Please design the door over the battery bay in a robotic mower's tail. The bay's mouth is an upright plane face, and its middle is the datum. The opening is 100 mm wide and 25.5 mm high. Two bosses for 4.2 mm thread-forming screws lie flush with that face, 61 mm either side of the middle. A foam gasket, 4 mm thick and 4 mm wide, runs round a window of 100.5 x 26 mm. It is glued to the door and should be squeezed to about 2.6 mm, no more and no less, however hard the owner tightens the screws. The battery's end stands 2.4 mm out of the mouth. A moving skirt ends 18 mm above the middle, so stay below it. The mower is hosed down and lives outdoors. We need 20,000 a year.

The gasket's squeeze has to come from the part and not from the owner's wrist. So two 8 mm pads stand 2.6 mm proud on the inner face, round the screw holes, and land on the two bosses. The foam is then squeezed by 1.4 of its 4 mm, 35 percent, every time.

Between the screws lie 122 mm, over which the door must stay flat against the foam. I mould it in PA6-GF30 as a frame 8.4 mm deep, with two sunk panels and a floor of 2.4 mm. That is stiff without a thick wall that would sink. The screw heads lie in the panels, below the frame's face. The 1.2 mm radius at the panel's outer end starts 3.2 mm from the screw's axis, and an 8 mm head reaches 4 mm, so its edge would ride up on the radius by 0.3 mm. Each hole therefore has a flat seat 9 mm across, cut down to the panel's floor. The seat bites 0.2 mm into the foot of the end wall, and leaves 2.4 mm there. A narrow groove along the top leaves a lip there.

At 34.9 mm high it reaches 17.5 mm above the middle, just under the skirt. The panels and the groove open outward with 3 degrees of draft, and the seats with 1, so the tool needs no slides.

CAD program (CadQuery, mm):

```python
"""Battery hatch. The battery hatch: a frame with two sunk panels and a lip. Its y points down."""

import math
import cadquery as cq

DRAFT = 1.0
CORNER = 0.5  # walls meet with an inside radius of half their thickness
SCREW_CLEAR = 4.6
SCREW_BOSS = 8.0
SCREW_SEAT = 9.0  # for a head 8 across
HATCH_W = 136
HATCH_H = 35
HATCH_DEPTH, HATCH_WALL = 11, 2.4
HATCH_SCREW_X = 61
GASKET_SQUEEZED = 2.6


def slope(degrees):
    return math.tan(math.radians(degrees))


def cone(d, z0, z1, draft=DRAFT, at=(0, 0)):
    """A hole that is d across at z0 and widens up to z1."""
    high = z1 - z0
    return cq.Workplane(obj=cq.Solid.makeCone(d / 2, d / 2 + high * slope(draft), high, cq.Vector(*at, z0)))


def slab(width, length, z0, z1, radius, draft=DRAFT, at=(0, 0)):
    """A pad, rib or pocket that is width by length at z0 and widens toward z1."""
    grow = abs(z1 - z0) * slope(draft)
    outline = cq.Sketch().rect(width + 2 * grow, length + 2 * grow).vertices().fillet(radius + grow)
    plane = cq.Plane(origin=(*at, z1), xDir=(1, 0, 0), normal=(0, 0, z0 - z1))
    return cq.Workplane(plane).placeSketch(outline).extrude(abs(z1 - z0), taper=draft)


floor = GASKET_SQUEEZED + HATCH_WALL

hatch = slab(HATCH_W - 0.4, HATCH_H - 0.4, HATCH_DEPTH, GASKET_SQUEEZED, 2)
for side in (1, -1):
    hatch = hatch.cut(
        slab(HATCH_W / 2 - 4.6, HATCH_H - 11, floor, HATCH_DEPTH, 1.5, 3, at=(side * (HATCH_W / 4 - 0.4), 3))
    )
hatch = hatch.cut(slab(HATCH_W - 5.6, 3.6, floor, HATCH_DEPTH, 1.5, 3, at=(0, -HATCH_H / 2 + 4.4)))
hatch = hatch.edges(
    cq.selectors.BoxSelector((-HATCH_W, -HATCH_H, floor - 0.1), (HATCH_W, HATCH_H, floor + 0.1))
).fillet(CORNER * HATCH_WALL)

screws = [(HATCH_SCREW_X, 0), (-HATCH_SCREW_X, 0)]
hatch = hatch.union(cq.Workplane("XY").pushPoints(screws).circle(SCREW_BOSS / 2).extrude(GASKET_SQUEEZED))
for at in screws:
    hatch = hatch.cut(cone(SCREW_CLEAR, 0, floor, at=at))
    hatch = hatch.cut(cone(SCREW_SEAT, floor, HATCH_DEPTH, at=at))  # clears the panel's radius from under the head

result = hatch
```
